In a body-worn winch, this gear turns the shaft of the belt drum. It is the most heavily loaded wheel in the box.

- Torque: 2.66 N m rated and 4 N m peak, in both directions, at up to 298 rpm, in grease.
- Mating pinion: hardened steel, 17 teeth, module 0.8, 20 degrees, no profile shift, centre distance 30.8 mm. The ratio is 60:17.
- Shaft: 10.02 mm seat with a 3 x 3 x 6 mm round-ended key that stands 1.2 mm proud. A 14 mm collar locates the wheel.
- Room: 9 mm from the collar to the housing's lid, in a chamber of 52 mm diameter.
- The wearer must be able to drive it backward with the power off.
- Keep it light. One per product, 1,000 products a year.

At a pitch radius of 24 mm, 4 N m puts 167 N on the teeth. Bending is mild, but against a small pinion the contact pressure comes to about 660 MPa over an 8 mm face. That is too much for soft steel over years of lifts, so the wheel is 16MnCr5, case-hardened after hobbing. The bore is ground afterwards to take out the distortion.

A bore of 10 mm on the 10.02 mm seat is a press fit, which stops the wheel from rocking. The key carries the torque: 800 N on 3.6 mm² of flank is 220 MPa. The keyway is 1.4 mm deep and broached, and the bore has a lead-in on the collar's side.

Six 11 mm holes on a 30 mm circle lighten the web. The keyway points between two of them, so 3 mm or more of metal remains round it. Under the teeth 2.5 mm is left. I take 0.06 mm off the teeth for backlash.

CAD program (CadQuery, mm):

```python
"""Output wheel. Pressed over its key, against the drum shaft's collar, whose face is at z = -43.5; the housing's lid lies toward -z."""

import math
import cadquery as cq

OUTPUT_MODULE, OUTPUT_TEETH = 0.8, 60
BACKLASH = 0.06  # off each wheel and pinion
OUTPUT_SPAN = (-51.5, -43.5)
SHAFT_D = 10
KEY = 3
KEYWAY = 1.4


def sin(angle):
    return math.sin(math.radians(angle))


def cos(angle):
    return math.cos(math.radians(angle))


def polar(radius, angle):
    return radius * cos(angle), radius * sin(angle)


LEAD_IN = 0.3


def teeth(module, count, span):
    """An involute spur gear, 20 degrees, with a tooth on +X."""
    pitch = module * count / 2
    base, root, tip = pitch * cos(20), pitch - 1.25 * module, pitch + module
    involute = lambda radius: math.degrees(math.tan(math.acos(base / radius)) - math.acos(base / radius))
    half = lambda radius: 90 / count - math.degrees(BACKLASH / 2 / pitch) + involute(pitch) - involute(radius)
    radii = [root + (tip - root) * (n / 4) ** 1.5 for n in range(5)]
    profile = cq.Workplane("XY", origin=(0, 0, span[0])).moveTo(*polar(root, -half(root)))
    for k in range(count):
        middle = 360 * k / count
        profile = (
            profile
            .spline([polar(r, middle - half(r)) for r in radii[1:]], includeCurrent=True)
            .threePointArc(polar(tip, middle), polar(tip, middle + half(tip)))
            .spline([polar(r, middle + half(r)) for r in radii[-2::-1]], includeCurrent=True)
            .threePointArc(polar(root, middle + 180 / count), polar(root, middle + 360 / count - half(root)))
        )
    return profile.close().extrude(span[1] - span[0])


def seat(d, start, end, lead_in=LEAD_IN):
    """A bore with a lead-in at its mouth."""
    way = math.copysign(lead_in, end - start)
    return (
        cq.Workplane("XZ")
        .polyline([(0, start), (d / 2 + lead_in, start), (d / 2, start + way), (d / 2, end), (0, end)])
        .close()
        .revolve(360, (0, 0), (0, 1))
    )


def keyway(start, end):
    return (
        cq.Workplane("XY", origin=(0, 0, start))
        .box(SHAFT_D / 2 + KEYWAY, KEY, end - start, centered=(False, True, False))
    )


WHEEL_HOLES = (6, 30, 11)


def lightening(count, circle, d, start, end):
    return (
        cq.Workplane("XY", origin=(0, 0, start))
        .polarArray(circle / 2, 180 / count, 360, count)
        .circle(d / 2)
        .extrude(end - start)
    )


result = (
    teeth(OUTPUT_MODULE, OUTPUT_TEETH, OUTPUT_SPAN)
    .cut(seat(SHAFT_D, *OUTPUT_SPAN[::-1]))
    .cut(keyway(*OUTPUT_SPAN))
    .cut(lightening(*WHEEL_HOLES, *OUTPUT_SPAN))
)
```
